At the end of a robot's forearm this body nods ±125° between two cheeks 164 mm apart and carries the last reducer with the tool. Measure from the wrist centre, with y along the nodding axis and x toward the tool. A reducer output drives it at y = 50 through a Ø100 pilot and six M8 on Ø74, with a Ø6 pin at x = 37, and gives off its old grease at x = −37. On the other side a fixed Ø95 journal reaches in to y = −50, for a 95 x 120 x 13 bearing and a 95 x 125 x 12 lip seal. The bearing's outer ring is bonded into the body, and its inner ring slides on the journal. The tool's reducer (pilot Ø108, twelve M6 on Ø126) seats at x = 140. Its input shaft comes back to a mitre gear of Ø40 pitch, which meets an equal one on the journal's axis, and needs a 20 x 47 x 14 bearing from x = 33. The forearm's neck is 130 mm behind the axis. An M5 screw holds the clip of the tool's cable on the −y side at x = 120. The load is 50 kg at x = 285 mm, with 600 N·m of drive torque at peak. Grease inside, oily dust outside; 300 a year.

The load's moment is 50 × 9.81 × 0.285 = 140 N·m, but the drive can put in 600 N·m at its peak. If all of that bent the nose where it is thinnest, Ø137 outside and Ø108 inside, the stress would be 600,000 / 155,000 = 4 N/mm², which is small for any casting metal. The bearing seat settles the material. Over a rise of 40 °C an aluminium bore of 120 mm would open about 0.05 mm more than the steel ring in it. Ductile iron grows almost as steel does.

The body is a Ø144 barrel across, crossed by a Ø140 nose. It is 158 mm wide, which leaves 3 mm to each cheek. Round the Ø125 seal the wall is 9.5 mm. One core forms the room for the mitre gears and opens at two end faces, the bearing's and the nose's, so it is well held in the sand mould and easily cleaned out.

Bores and faces are then machined about the two crossing axes, because the gear mesh depends on them. Drilled ways lead grease from the gear room to both reducers, and plugs behind the barrel and on the nose let it in and out.

CAD program (CadQuery, mm):

```python
"""Tilt body."""

import math
import cadquery as cq

STOCK = 3  # machining allowance
SEAT_PLAY = 0.02  # a seat over 100 is circle-milled to the middle of H7, with the cutter's offset set by gauge
PRESS = 0.02  # a pressed seat is this much under size
LEAD_IN = 0.8
ZERO_NOTCH = 4
PITCH = {5: 0.8, 6: 1, 8: 1.25, 14: 2}
PLUG_M, PLUG_SPOT = 14, 20  # DIN 908 grease plugs: thread and spot face
PLUG_THREAD = 14.5  # its depth, where a drilled gallery goes on behind it
BEARINGS = {"6204": (20, 47, 14), "6819": (95, 120, 13)}
SEALS = {95: (125, 12)}  # DIN 3760 lip seals by shaft: outside, width

J5_OUTPUT, J5_NEAR, J5_DOWEL, J5_WAY = 100, 50, (37, 0), (-37, 0)
J6_PILOT = 108
CHEEK_SEAT = 100
CARTRIDGE_D = 95
TRUNNION_BEARING = 53
TRUNNION_SEAL = TRUNNION_BEARING + BEARINGS["6819"][2]
SHIM = 2  # behind a mitre gear, chosen to set its mesh
MITRE_BACK = 31
J5_FACE, TILT_R, TILT_HALF, TILT_WALL, NOSE_R, NOSE_END = CHEEK_SEAT - J5_NEAR, 72, 79, 11, 70, 140
TILT_PLUG = (-18, 0)
NOSE_PLUG = (85, 0)
J5_OUTLET = (36, 0)  # the old grease of the J5 reducer leaves behind the tilt body
NOSE_CLIP = (120, 0)
J6_SHOULDER = MITRE_BACK + SHIM - 0.5
WAYS = {"+X": (1, 0, 0), "-X": (-1, 0, 0), "+Y": (0, 1, 0), "-Y": (0, -1, 0), "+Z": (0, 0, 1)}
POINT = math.tan(math.radians(20))  # of a 140 degree drill


def face(way, level):
    """A workplane on a face that looks along way."""
    normal = cq.Vector(*WAYS[way])
    x_dir = (0, 1, 0) if way[1] == "X" else (1, 0, 0)
    return cq.Workplane(cq.Plane(normal * abs(level), x_dir, normal))


def spin(section, axis):
    """Revolves a section (radius, place along the axis); a third number rounds that corner."""
    outline = [p[:2] for p in section]
    profile = cq.Sketch().polygon(outline + outline[:1])
    for p in section:
        if len(p) > 2:
            corner = cq.selectors.NearestToPointSelector((p[0], p[1], 0))
            profile = profile.vertices(corner).fillet(p[2]).reset()
    return cq.Workplane({"X": "YX", "Y": "XY"}[axis]).placeSketch(profile).revolve(360, (0, 0), (0, 1))


def cutter(section):
    """A turned tool about the z axis, which cuts downwards from z = 0."""
    return cq.Workplane("XZ").polyline(section).close().revolve(360, (0, 0), (0, 1)).val()


def seat(d, depth, lead_in=LEAD_IN):
    r = d / 2
    return cutter([(0, -depth), (r, -depth), (r, -lead_in), (r + lead_in, 0), (0, 0)])


def stepped(r, depth, core, drilled):
    return cutter([(0, -drilled - core * POINT), (core, -drilled), (core, -depth), (r, -depth), (r, 0), (0, 0)])


def tapped(m, depth):
    tap_drill = round(m - PITCH[m] + 0.001, 1)
    return stepped(m / 2, depth, tap_drill / 2, depth + 2.5 * PITCH[m])


def reamed(d, depth):
    return stepped(d / 2, depth, d / 2 - 0.1, depth + 2)


def pointed(d, depth):
    """Blind, and ends in the point of a 118 degree drill."""
    r = d / 2
    return cutter([(0, -depth - 0.6 * r), (r, -depth), (r, 0), (0, 0)])


def place(tool, at):
    """Sets a tool at each point of a workplane."""
    return at.eachpoint(lambda loc: tool.moved(loc), True)


def tilt_room():
    r, x = TILT_R - TILT_WALL, 18
    z = math.sqrt(r**2 - x**2)
    room = (
        cq.Workplane("XZ", origin=(0, 23, 0))
        .moveTo(x, z)
        .threePointArc((-r, 0), (x, -z))
        .close()
        .extrude(23 - (9 - TRUNNION_BEARING))
        .edges()
        .fillet(6)
    )
    end, r = TILT_HALF + STOCK, BEARINGS["6819"][1] / 2 - STOCK
    trunnion = spin([(0, -end), (r, -end), (r, -TRUNNION_BEARING - STOCK), (51.5, -TRUNNION_BEARING - STOCK),
                     (51, -40, 8), (27, -36), (27, 23, 8), (0, 23)], "Y")
    r = J5_OUTPUT / 2 - STOCK
    output = spin([(0, J5_FACE + STOCK), (r, J5_FACE + STOCK, 2), (r, end), (0, end)], "Y")
    r = J6_PILOT / 2 - STOCK
    nose = spin([(0, 0), (20.5, 0), (20.5, 56), (40, 58, 8), (r, 102), (r, NOSE_END + STOCK), (0, NOSE_END + STOCK)], "X")
    return room.union(trunnion).union(output).union(nose)


def tilt_body():
    barrel = cq.Workplane("XZ").circle(TILT_R).extrude(TILT_HALF, both=True)
    nose = spin([(0, 0), (NOSE_R - 3, 0), (NOSE_R - 3, 100, 30), (NOSE_R, 112, 30), (NOSE_R, NOSE_END), (0, NOSE_END)], "X")
    return barrel.union(nose)


body = tilt_body().cut(tilt_room())

# seat of the J5 reducer
body = (
    body.cut(place(seat(J5_OUTPUT, TILT_HALF - J5_FACE), face("+Y", TILT_HALF)))
    .cut(place(tapped(8, 16), face("+Y", J5_FACE).polarArray(74 / 2, 30, 360, 6)))
    .cut(place(reamed(6, 9), face("+Y", J5_FACE).pushPoints([J5_DOWEL])))
    .cut(face("+Y", J5_FACE).circle(10 / 2).extrude(23 - J5_FACE))  # leads grease to the J5 reducer
)

# trunnion: seal, bearing and the relief behind it
body = (
    body.cut(place(seat(SEALS[CARTRIDGE_D][0] - PRESS, TILT_HALF - TRUNNION_SEAL), face("-Y", -TILT_HALF)))
    .cut(place(seat(BEARINGS["6819"][1] + 0.05, BEARINGS["6819"][2], LEAD_IN * 0.5), face("-Y", -TRUNNION_SEAL)))  # 0.05 over size, for the bond round the bearing
    .cut(face("-Y", -TRUNNION_BEARING).circle(113 / 2).extrude(-2))
)

# nose: the J6 reducer and the bearing of its mitre gear
body = (
    body.cut(place(seat(J6_PILOT + SEAT_PLAY, 34), face("+X", NOSE_END)))
    .cut(place(seat(BEARINGS["6204"][1], 57 - J6_SHOULDER), face("+X", 57)))  # the bearing slides in
    .cut(face("+X", J6_SHOULDER).circle(44 / 2).extrude(11 - J6_SHOULDER))
    .cut(place(tapped(6, 13), face("+X", NOSE_END).polarArray(126 / 2, 15, 360, 12)))
)

# grease plugs: a spot face, and a thread through the wall under it
body = (
    body.cut(face("-X", -TILT_R).pushPoints([TILT_PLUG, J5_OUTLET]).circle(PLUG_SPOT / 2).extrude(-1))
    .cut(place(tapped(PLUG_M, PLUG_THREAD), face("-X", 1 - TILT_R).pushPoints([J5_OUTLET])))
    .cut(face("-X", 1 - TILT_R).pushPoints([TILT_PLUG]).circle(PLUG_M / 2).extrude(-TILT_WALL))
    .cut(face("+Z", NOSE_R - 3).pushPoints([NOSE_PLUG]).circle(PLUG_SPOT / 2).extrude(-1))
    .cut(face("+Z", NOSE_R - 4).pushPoints([NOSE_PLUG]).circle(PLUG_M / 2).extrude(-21))
)

# notches, each one pass of an end mill
body = (
    body.cut(face("+Y", NOSE_R).center(NOSE_END - 10, 0).slot2D(20 + 8, 8).extrude(-1.5))  # the sighting mark of J6
    .cut(face("+Z", TILT_R).center(0, 7 - TILT_HALF).slot2D(14 + ZERO_NOTCH, ZERO_NOTCH, 90).extrude(-2.5))
    .cut(face("+Z", NOSE_R).center(NOSE_END - 6, 0).slot2D(12 + ZERO_NOTCH, ZERO_NOTCH).extrude(-2.5))
)

# clip on the nose
body = (
    body.cut(face("-Y", -NOSE_R).pushPoints([NOSE_CLIP]).circle(30 / 2).extrude(-1))
    .cut(place(tapped(5, 9), face("-Y", 1 - NOSE_R).pushPoints([NOSE_CLIP])))
)

# grease ways
body = (
    body.cut(face("+X", 58).pushPoints([(-32, 0)]).circle(8 / 2).extrude(-33))
    .cut(place(pointed(10, J5_WAY[0] + 4 - (1 - TILT_R)), face("-X", 1 - TILT_R).pushPoints([J5_OUTLET])))
    .cut(place(pointed(8, J5_FACE - J5_OUTLET[0]), face("+Y", J5_FACE).pushPoints([J5_WAY])))
)

result = body
```
